A 50 kg payload stands on a robot's hatch, and this crosspiece beneath takes its weight to the two sides of the opening, whose inner faces are 268 mm apart. From the middle of its top face (x across, y along), M6 payload screws come down at x ±97 and M6 hatch knobs at x ±28, all at y 0 and through 12 mm spacers that rest on it, while two M4 screws at x 68, y ±11 hold a gas spring's bracket below. Two M4 screws enter each end through the opening's sides at y ±13, 5 mm below the top; the full 490 N may fall on the two payload screws, the knobs and the payload screws are undone at each battery change, and 150 bars are needed a year.

Everything screws into this piece, so thread depth sets its thickness. A 10 mm plate holds inserts that give the M6 screws 9 mm of thread, and leaves 3 mm of metal above and below the M4 threads in the ends. Those go 13 mm deep. 6061-T6 is light, needs no coat under a sealed hatch, and is laser-cut to a plain rectangle; a jig then guides the drilling and tapping of face and ends. In bare aluminium, steel screwed in and out at each battery change would wear the four M6 threads until they strip. These four holes are therefore tapped 7.3 mm across for M6 stainless wire thread inserts 9 mm long, which give 1.5 diameters of thread. The inserts sit 0.5 mm below the top face, clear of the spacers, and their tangs are broken off to let the screws through. They are bought with a dry-film lubricant, since stainless screws can seize in plain ones.

The length is 267.4 mm, so it drops in with 0.3 mm of play at each end. The width of 40 mm spaces the end screws 26 mm apart, which keeps the gas spring's push on its bracket from rolling the bar. Each payload screw puts 245 N at 37 mm from the side: 9.1 N m. At the weakest section, through the two M4 holes, that is 17 MPa, so shocks of several times the load are no concern.

The model, in OpenSCAD:

```openscad
// Latch bar. Origin in the middle of the plate, 5 mm below the middle of its top face.

$fn = 96;

SIDES = [1, -1];  // right, left
SKIN = 1.5;
SLAB_T = 10;
LAP_PLAY = 0.3;  // each side, for the powder coat and the scatter of the bends
RIM_X = 135.5;
KNOB_POINTS = [for (s = SIDES) [s * 28, 0]];
PAYLOAD_POINTS = [for (s = SIDES) [s * 97, 0]];
BAR_HALF = RIM_X - SKIN - LAP_PLAY;
BAR_W = 40;
BAR_SCREW_Y = 13;
BAR_THREAD = 13;
INSERT_D = 7.3;  // over the tapped thread that takes an M6 wire insert, 9 long
STAY_SCREWS = [for (s = SIDES) [68, s * 11]];

// Round holes from the XY plane, to a depth on both of its sides.
module holes(spots, d, depth) {
    for (p = spots)
        translate(p)
            cylinder(d = d, h = 2 * depth, center = true);
}

module latch_bar() {
    difference() {
        cube([2 * BAR_HALF, BAR_W, SLAB_T], center = true);
        holes(concat(PAYLOAD_POINTS, KNOB_POINTS), INSERT_D, SLAB_T);
        holes(STAY_SCREWS, 4, SLAB_T);
        for (s = SIDES)
            translate([s * BAR_HALF, 0, 0])
                rotate([90, 0, 90])
                    holes([for (u = SIDES) [u * BAR_SCREW_Y, 0]], 4, BAR_THREAD);
    }
}

latch_bar();
```
